Cords cross the hip and knee of a worn device over rows of four small pulleys, and 160 are needed a year. Each runs on a 688 bearing (8 x 16 x 5 mm) with 6.5 mm from one pulley to the next, and must carry a 1.5 mm polyethylene cord with its centre 12 mm from the axis; the next row's axis is 31.5 mm away in the same plane. The cord pulls 351 N at peak and wraps up to 106°, which puts 560 N on the bearing, and it must stay in its groove when the motor lets it go slack and only a take-up spring pulls on it, with 0.6 to 3 N.

At 160 a year the pulley should come off the lathe with its working faces cut in one chucking. Groove and bearing seat are then concentric without further setting. I turn it from 6061-T6.

A cord centre at 12 mm sets the groove's floor at 22.5 mm across, fifteen cord diameters. The rim is 26 mm. The groove is therefore 1.75 mm deep, and the cord lies 0.25 mm below the rim. That alone wouldn't hold a loose cord, so the pulley relies on the take-up spring to keep the cord down in its groove. Facing pulleys in the two rows keep 5.5 mm between them.

The groove has a radius of 2.5 mm, wider than the cord, so a cord that arrives slightly askew settles to the middle. The pulley is 6 mm wide, which leaves 0.5 mm to its neighbour.

The seat is 15.988 mm across, for a press fit. A lip 0.5 mm thick, with a 14.5 mm bore, stops the bearing's outer ring and centres it in the width. Between seat and groove 3.3 mm of metal remain to carry the 560 N.

CAD program (CadQuery, mm):

```python
"""Pulley."""

import cadquery as cq

SEAT_D = 15.988
LIP, LIP_BORE = 0.5, 14.5  # shoulder for a bearing's outer ring
EDGE = 0.3  # broken edges and lead-ins
PULLEY_D = 26
PULLEY_W = 6
PULLEY_ROOT = 22.5
GROOVE_R = 2.5


half, seat = PULLEY_W / 2, SEAT_D / 2
pulley = (
    cq.Workplane("XZ")
    .polyline([
        (LIP_BORE / 2, -half),
        (PULLEY_D / 2, -half),
        (PULLEY_D / 2, half),
        (seat + EDGE, half),
        (seat, half - EDGE),
        (seat, LIP - half),
        (LIP_BORE / 2, LIP - half),
    ])
    .close()
    .revolve(360, (0, 0, 0), (0, 1, 0))
)
groove = (
    cq.Workplane("XZ")
    .moveTo(PULLEY_ROOT / 2 + GROOVE_R, 0)
    .circle(GROOVE_R)
    .revolve(360, (0, 0, 0), (0, 1, 0))
)

result = pulley.cut(groove)
```
